- Links a valve's nut to its stem, so that the nut can pull the stem open if the seat sticks. Two work together in each valve.
- Datum: the nut's floor, outward positive, valve shut.
- Floor: 6.6 hole in the middle.
- Stem: groove with a 4.4 neck, from -0.2 to +2.3; the stem is 6.4 beyond it. The stem is already in place, so nothing can be slid over its end.
- A cap shuts the space to 10.4 diameter and 2.5 high.
- Pull: up to 2,040 N for the pair, with the nut turning and the stem still.
- Needs some end play, under 0.5.
- 400 a year.

The link has to enter the groove from the side, so each keeper is half a ring. A flat shape suits laser cutting from 2 mm 304L sheet, with no tooling to pay for, and tumbling takes off the burrs.

The outside radius matches a 10 mm ring, which drops into the 10.4 cap with 0.2 to spare all round. Once the cap is on, the halves cannot leave the groove. The 4.6 bore clears the 4.4 neck. Each half is cut back 0.2 from the middle, so the pair never jams edge to edge.

At 2 mm thick it leaves 0.3 of play before it pulls, which also absorbs the sheet's tolerance. The load steps from the 6.4 stem to the rim of the 6.6 hole, so the ring is sheared rather than bent: 2,040 N over about 39 mm² is 52 MPa.

CAD program (build123d, mm):

```python
"""Keeper. Half of the split ring by which the handle pulls the stem open."""

from build123d import *

KEEPER_D = 10
KEEPER_BORE = 4.6
KEEPER_T = 2
KEEPER_SPLIT = 0.4


def sleeve(outside, bore, length):
    with BuildPart(mode=Mode.PRIVATE) as part:
        with BuildSketch():
            Circle(outside / 2)
            Circle(bore / 2, mode=Mode.SUBTRACT)
        extrude(amount=length)
    return part.part


with BuildPart() as keeper:
    add(sleeve(KEEPER_D, KEEPER_BORE, KEEPER_T))
    split(bisect_by=Plane.YZ.offset(KEEPER_SPLIT / 2))

result = keeper.part
```
